A carriage climbs between two upright posts, which crosspieces must hold parallel. The yearly need is 600 crosspieces.

- The posts' inner faces are 430 mm apart. Each face is 70 mm deep, and the crosspiece sits on its centre line.
- The carriage passes close by. Its parts come to 22 mm behind the posts' centre plane and 104 mm in front of it.
- The crosspiece must resist racking of the two posts in their own plane.
- Crews carry the mast by it: up to 400 N at mid-length, from any side.
- Wet mortar, rain and rough handling, with no upkeep.

Racking calls for depth in the plane of the posts, and the passing carriage limits depth the other way. A 50 x 25 x 2 mm tube stood on edge answers both. It reaches 12.5 mm behind the centre plane and leaves 9.5 mm of clearance. Laid flat it would reach 25 mm and be struck, with a third of the stiffness against racking.

Carried flat, 400 N in the middle of 430 mm gives 43 N m and 19 MPa, so the 2 mm wall is ample.

The tube is S235, sawn square to 430 mm and welded between the posts. The whole ladder is then galvanised. The posts close both ends, so a vent in the underside, 20 mm from each end, must let air out and zinc drain. The vents are 14 mm: with one hole at each end, galvanisers ask for about that in a tube of this size, and 10 mm would give only half the area. The ladder is dipped with one post above the other, so that each rung has one vent high and one low; with the rungs level and the vents below, air would be trapped.

The part in FreeCAD (millimetres):

```python
"""Rung.

It runs along z from one end. As fitted, y points up and x to the front, so the vents at -y are in its underside."""

import FreeCAD as App
import Part
from FreeCAD import Vector

POST_X = 245
POST_W = 60
RUNG_H = 50
RUNG_D = 25
RUNG_WALL = 2
RUNG_R = 3
RUNG_L = 2 * POST_X - POST_W
VENT_D = 14
VENT_IN = 20


def rounded_bar(w, h, r, length):
    """A bar along z, centred on the axis, with its long edges rounded."""
    bar = Part.makeBox(w, h, length, Vector(-w / 2, -h / 2, 0))
    return bar.makeFillet(r, [e for e in bar.Edges if e.BoundBox.ZLength > length / 2])


rung = rounded_bar(RUNG_D, RUNG_H, RUNG_R, RUNG_L).cut(
    rounded_bar(RUNG_D - 2 * RUNG_WALL, RUNG_H - 2 * RUNG_WALL, RUNG_R - RUNG_WALL, RUNG_L)
)
for z in (VENT_IN, RUNG_L - VENT_IN):
    # vents for galvanising
    rung = rung.cut(Part.makeCylinder(VENT_D / 2, 2 * RUNG_WALL, Vector(0, -RUNG_H / 2, z), Vector(0, 1, 0)))

result = rung
Part.show(result)
```
